Two concrete cylinders, 180 mm inside and 200 mm outside, lie side by side at 240 mm centres. Their ends, chamfered inside to 185 mm, press on a plate that also closes a water-filled box behind it. A ring welded to the plate round each end, 226 mm outside and 30 mm long, centres the cylinder and holds its O-ring. Four M20 tie rods pull the plate onto the cylinders with 100 kN each; they lie 255 mm either side of the middle, 38 mm above and 37 mm below the cylinders' axes. A pumping stroke pushes with up to 160 kN. Pistons whose soft lips measure 182 mm must pass through into the box for service. The box, 452 mm wide and reaching 133 mm above and below the axes, is fixed to the rear face. It is open at the top; its lid rests on the plate's top edge and is screwed to the box's opposite wall. The frame leaves 860 mm of width. Twenty plates a year.

This plate is a beam: the rods pull outside the cylinders and the cylinders push back between them. It is weakest beside each piston opening, where only 111 mm of its 295 mm height remains. To keep the cylinder ends seated all round, I drew it 45 mm thick in S355, with two ribs on the cylinders' side. With the ends bearing evenly, the moment at an opening is 200 kN × 135 mm − 100 kN × 61 mm = 20.9 kN m. The plate alone has 111 × 45² / 6 = 37,500 mm³ there, which would mean 560 MPa, and S355 this thick yields at 335 MPa. With the ribs the section is 210,000 mm³, which brings the stress down to about 100 MPa. They are of S355 too, 25 mm thick, 100 mm deep and 640 mm long, and are welded on edge along the plate's top and bottom edges before milling. The rings round the cylinder ends must be welded on first, because the ribs leave only 9 mm beside them, too little for a torch. Each rib is then welded from its outer side, in a bevel 15 mm deep, and the seats are milled inside the rings. The upper weld is ground flush, since the lid's edge reaches over it. The stress beside the openings depends on where the ends bear, so it should be measured on the first pump.

The blank is flame-cut and then milled, since the cylinders bear metal to metal and need a flat face; the O-rings round them do the sealing. The two openings are bored to 184 mm: the 182 mm lip passes, and the whole end of the cylinder still has steel behind it.

At 670 × 295 mm the plate stands 15 mm proud of the box above and below. Below, that leaves a ledge for the weld; above, it carries the lid clear of the box's sides. The four 22 mm rod holes lie outside the box, so the nuts stay dry and within reach.

The model, in CadQuery, with the ribs but without the rings, which are pieces of their own:

```python
"""Water box back. X runs from the box toward the cylinders, and the plate's rear face is at x = -1220; the cylinders' axes lie at z = -208, either side of y = 0."""

import math
import cadquery as cq

BOX_WALL_T = 45
PUMP_BORE = 180
S_OFFSET = 240
S_SWING = 30
WATER_BOX_X = (-1435, -1220)
WATER_BOX_Z = (-340, -75)
TIE_ROD_CLEARANCE = 22

PORTS = [(y * S_OFFSET * math.sin(math.radians(S_SWING)), -S_OFFSET * math.cos(math.radians(S_SWING))) for y in (-1, 1)]
TIE_RODS = [(y, z) for y in (-255, 255) for z in (-245, -170)]


def across(x):
    """Sketch in y, z; extrudes toward +X."""
    return cq.Workplane("YZ", origin=(x, 0, 0))


def make_water_box_back():
    # Toward the concrete cylinders
    middle = sum(WATER_BOX_Z) / 2
    height = WATER_BOX_Z[1] - WATER_BOX_Z[0] + 2 * 15
    plate = (
        across(WATER_BOX_X[1])
        .center(0, middle)
        .rect(2 * 335, height)
        .extrude(BOX_WALL_T)
        .edges("|X")
        .fillet(15)
    )
    # ribs, flush with the top and bottom edges; welded on after the rings
    ribs = (
        across(WATER_BOX_X[1] + BOX_WALL_T)
        .pushPoints([(0, middle - 135), (0, middle + 135)])
        .rect(2 * 320, 2 * 12.5)
        .extrude(100)
    )
    ports = across(WATER_BOX_X[1]).pushPoints(PORTS).circle((PUMP_BORE + 4) / 2).extrude(BOX_WALL_T)
    tie_rods = across(WATER_BOX_X[1]).pushPoints(TIE_RODS).circle(TIE_ROD_CLEARANCE / 2).extrude(BOX_WALL_T)
    return plate.union(ribs).cut(ports).cut(tie_rods)


result = make_water_box_back()
```
